The switchgear of a machine tool sits in a pocket in the back of its iron column. This part closes the pocket. Positions are from the pocket's centre, seen from behind.
- The pocket is 172 mm wide and 272 mm high, in a flat machined face 263 mm wide.
- M6 threads in that face: 96 mm to each side, 148 mm up and down.
- The tallest device stands 0.5 mm out of the pocket.
- A closed-cell foam gasket 14 mm thick lies round the pocket. It seals when squeezed by a quarter.
- The mains lead enters by an M16 gland, 39 mm left and 83 mm up; a conduit by an M20 gland, 39 mm right at the same height.
- Live parts at 380 V lie behind it: it opens only with a tool, and needs an M5 earth stud inside.
- Chips and cutting oil reach it. No load but the cables.
- 300 a year.

A shallow sheet pan answers this: 1.5 mm DC01, laser-cut, with four edges folded forward, then painted. It needs no press tool, and an earth stud can be welded to steel.

The depth comes from the gasket. Foam of 14 mm squeezed by a quarter is 10.5 mm thick; with the sheet's 1.5 mm that makes edges 12 mm deep, which meet the column as the foam reaches its thickness. They also shield the foam from chips. The tallest device keeps 10 mm of air in front of it.

At 212 x 316 mm the pan laps the pocket by 20 mm at the sides and 22 mm at top and bottom, room for foam and screws. The 6.6 mm screw holes lie 10 mm in from the edges.

The glands get plain holes of 16.5 and 20.5 mm, and are held by their own nuts. The folded edges meet at the corners with a small gap, which can stay open because the foam seals further in.

CAD program (build123d, mm):

```python
"""Rear cover."""

from build123d import *

CLEAR = {4: 4.5, 5: 5.5, 6: 6.6, 8: 9, 10: 11, 12: 13.5, 16: 17.5}  # clearance holes
SHEET = 1.5
SHEET_RADIUS = 1.5
CORNER_GAP = 0.2
PANEL_INSET = 10
COVER, COVER_Z, COVER_DEPTH = (212, 316), 1045, 12
GLAND_Y, GLAND_Z = 39, 1128
ADD = Mode.ADD
CUT = Mode.SUBTRACT


def corners(size, inset=0, z=0):
    return [Pos(i * (size[0] / 2 - inset), j * (size[1] / 2 - inset), z) for i in (-1, 1) for j in (-1, 1)]


def disc(diameter, start, end, places=((0, 0),), mode=ADD):
    with Locations(*places), Locations((0, 0, (start + end) / 2)):
        Cylinder(diameter / 2, abs(end - start), mode=mode)


def bore(diameter, start, end, places=((0, 0),)):
    disc(diameter, start, end, places, CUT)


def rectangle(x, y, grow=0):
    """Corners between limits; one number is a half width."""
    (left, right), (low, high) = ((-s, s) if isinstance(s, (int, float)) else sorted(s) for s in (x, y))
    return [(left - grow, low - grow), (right + grow, low - grow), (right + grow, high + grow), (left - grow, high + grow)]


def both_sides(half):
    return [*half, *((-u, *rest) for u, *rest in reversed(half))]


def sketch(outline, radius=0):
    """A face from its corners; a third number on a corner is its own radius."""
    with BuildSketch() as section:
        Polygon(*(p[:2] for p in outline), align=None)
        for u, v, r in ((*p, radius)[:3] for p in outline):
            if r:
                fillet(section.vertices().sort_by_distance((u, v, 0))[0], r)
    return section.sketch


def prism(plane, outline, start, end, mode=ADD, radius=0, edge=0):
    """Extrudes an outline; edge rounds both ends."""
    solid = extrude(plane.offset(start) * sketch(outline, radius), end - start, dir=plane.z_dir, mode=Mode.PRIVATE).solid()
    add(solid.fillet(edge, solid.faces().filter_by(plane).edges()) if edge else solid, mode=mode)


def pan(size, depth):
    """Sheet with four edges folded toward -z; its outer face is z = 0."""
    outer = SHEET + SHEET_RADIUS
    for plane, across, along in ((Plane.XZ, *size), (Plane.YZ, *size[::-1])):
        half = [(across / 2, 0, outer), (across / 2, -depth, 0), (across / 2 - SHEET, -depth, 0), (across / 2 - SHEET, -SHEET, SHEET_RADIUS)]
        prism(plane, both_sides(half), outer - along / 2, along / 2 - outer)
        for side in (-1, 1):  # the flanges meet at the corners
            prism(plane, rectangle((side * across / 2, side * (across / 2 - SHEET)), (-depth, -outer)), SHEET + CORNER_GAP - along / 2, along / 2 - SHEET - CORNER_GAP)


size = COVER
depth = COVER_DEPTH
glands = [(16.5, (-GLAND_Y, GLAND_Z - COVER_Z)), (20.5, (GLAND_Y, GLAND_Z - COVER_Z))]

with BuildPart() as sheet:
    pan(size, depth)
    bore(CLEAR[6], -SHEET, 0, corners(size, PANEL_INSET))
    for diameter, place in glands:
        bore(diameter, -SHEET, 0, [place])

result = sheet.part
```
